The power supply of a wafer scrubber sits in an open-topped chassis low in the cabinet. This cover closes it, so that nobody can touch the 208 V parts inside when the cabinet's door is open.

- Heights count from the chassis's underside. The chassis is 230 wide and 280 long.
- Its front and back walls are 228 high. They hold the fuses, cable entries and air openings, and must stay free.
- Its two side walls are only 60 high. Each has two M3 threads at height 53, 100 to the front and back of the middle.
- The cover goes on last, from the front, over finished wiring. It comes off only with a tool.
- Nothing may drip in from above.
- The place is dry, in a cleanroom; nothing may rust or flake off.
- 40 a year.

Two of the four sides are already closed by the chassis, so the cover only has to be a top and two sides. That is one sheet with two folds. With no flanges at its ends it slides on from the front, and fuses, cables and air openings stay free.

The top is unbroken against drips. Air has its way through the chassis's end walls.

The inside is 230 wide, as the chassis is, and the long sides spring enough to pass over the paint. They come down to height 45, and so lap 15 over the chassis's side walls and leave no gap for a finger. Four M3 screws go through 3.4 holes in this lap, 8 above the cover's lower edge, and need a key.

As the place is dry, painted DC01 does the work of stainless for less. It is 1.52 thick, laser cut, folded and powder coated. At 40 a year no press tool would pay.

Painted all over, the cover would have no sure earth: paint would lie under its screw heads and in the lap, so a loose 208 V wire could make it live. So a ring of 6 diameter round each of the four holes, on the outside, is masked before coating and stays bare. A stainless toothed M3 washer under each screw head covers this ring and bites into its steel, and the screw joins it to the earthed chassis. For this, the chassis's designer is asked to keep its four M3 threads free of paint. Under its washer, and in this dry place, the bare steel doesn't rust.

CAD program (OpenSCAD, mm):

```openscad
// Supply cover.

$fn = 96;
eps = 0.01;

SKIN = 1.52;
CLEAR_3 = 3.4;
SUPPLY = [230, 280, 228];
SUPPLY_LIP = 60;
SUPPLY_COVER_SCREWS = [for (y = [-100, 100]) [y, SUPPLY_LIP - 7]];

width = SUPPLY[0] + 2 * SKIN;

// A rectangle from edge up to back, with its two upper corners rounded.
module arch(width, back, edge, r) {
    hull() {
        translate([-width / 2, edge])
            square([width, back - r - edge]);
        for (x = [-1, 1])
            translate([x * (width / 2 - r), back - r])
                circle(r);
    }
}

// A folded U: its outside lies on back, and both legs end at edge.
module channel(width, back, edge, t = SKIN) {
    difference() {
        arch(width, back, edge, 2 * t);
        arch(width - 2 * t, back - t, edge - eps, t);
    }
}

difference() {
    rotate([90, 0, 0])
        linear_extrude(height = SUPPLY[1], center = true)
            channel(width, SUPPLY[2] + SKIN, SUPPLY_LIP - 15);

    // Outside, a ring of 6 diameter round each hole stays free of paint, for a toothed washer that earths the cover.
    for (p = SUPPLY_COVER_SCREWS)
        translate([0, p[0], p[1]])
            rotate([0, 90, 0])
                cylinder(d = CLEAR_3, h = width + 2 * eps, center = true);
}
```
